End stop for the rail carriages of a printer's gantry. Six per machine, 300 a year, all alike.

- It stands on a flat plate beside the rail, over an M4 thread. The plate is 8 mm thick at its thinnest.
- The carriage must stop with its end face 5 mm from the thread's axis.
- The carriage's body starts 3 or 4 mm off the plate, depending on the axis, and is at least 9 mm high.
- The rail's flank is 5.5 mm from the thread's axis.
- Other moving parts pass 13 mm off the plate, so stop and fastener stay below that.
- Worst hit: 1.6 kg at 250 mm/s, shared by two stops, then the motor's 66 N.
- It should not mark the carriage's end cap.

The hit is small: 0.5 x 1.6 x 0.25² = 0.05 J, or 0.025 J for each stop. What matters is a repeatable position and a soft, tough face. Acetal gives both, and it comes as 10 mm rod, so the piece is only drilled and parted off.

The carriage strikes the side of the cylinder, not its end. The rod's 5 mm radius therefore sets the stopping point directly, whichever way the piece is turned on its screw. It also leaves 0.5 mm to the rail.

At 8 mm long it overlaps the carriage by 4 or 5 mm. A button-head M4 x 16 screw adds 2.2 mm, so the stack is 10.2 mm high, under the 13 mm limit, and 8 mm of thread go into the plate. The 4.5 mm hole leaves a wall of 2.75 mm all round.

The part in build123d (millimetres):

```python
"""Bumper."""

from build123d import *

UP = (0, 0, 1)
CUT = Mode.SUBTRACT
LOW = (Align.CENTER, Align.CENTER, Align.MIN)
CLEAR = {3: 3.4, 4: 4.5, 5: 5.5, 6: 6.6, 8: 9, 12: 13}  # clearance holes
BUMPER_D, BUMPER = 10, 8  # end stops, across and long


def aim(point, way, along=None):
    """A place at the point, whose z axis points the given way."""
    return Location(Plane(origin=point, x_dir=along, z_dir=way))


def rounds(points, way, d, length, mode=Mode.ADD):
    """Round bosses that start at the points and run the given way."""
    with Locations(*[aim(p, way) for p in points]):
        Cylinder(d / 2, length, align=LOW, mode=mode)


def holes(points, way, d, depth):
    rounds(points, way, d, depth, CUT)


with BuildPart() as bumper:
    Cylinder(BUMPER_D / 2, BUMPER, align=LOW)
    holes([(0, 0, 0)], UP, CLEAR[4], BUMPER)

result = bumper.part
```
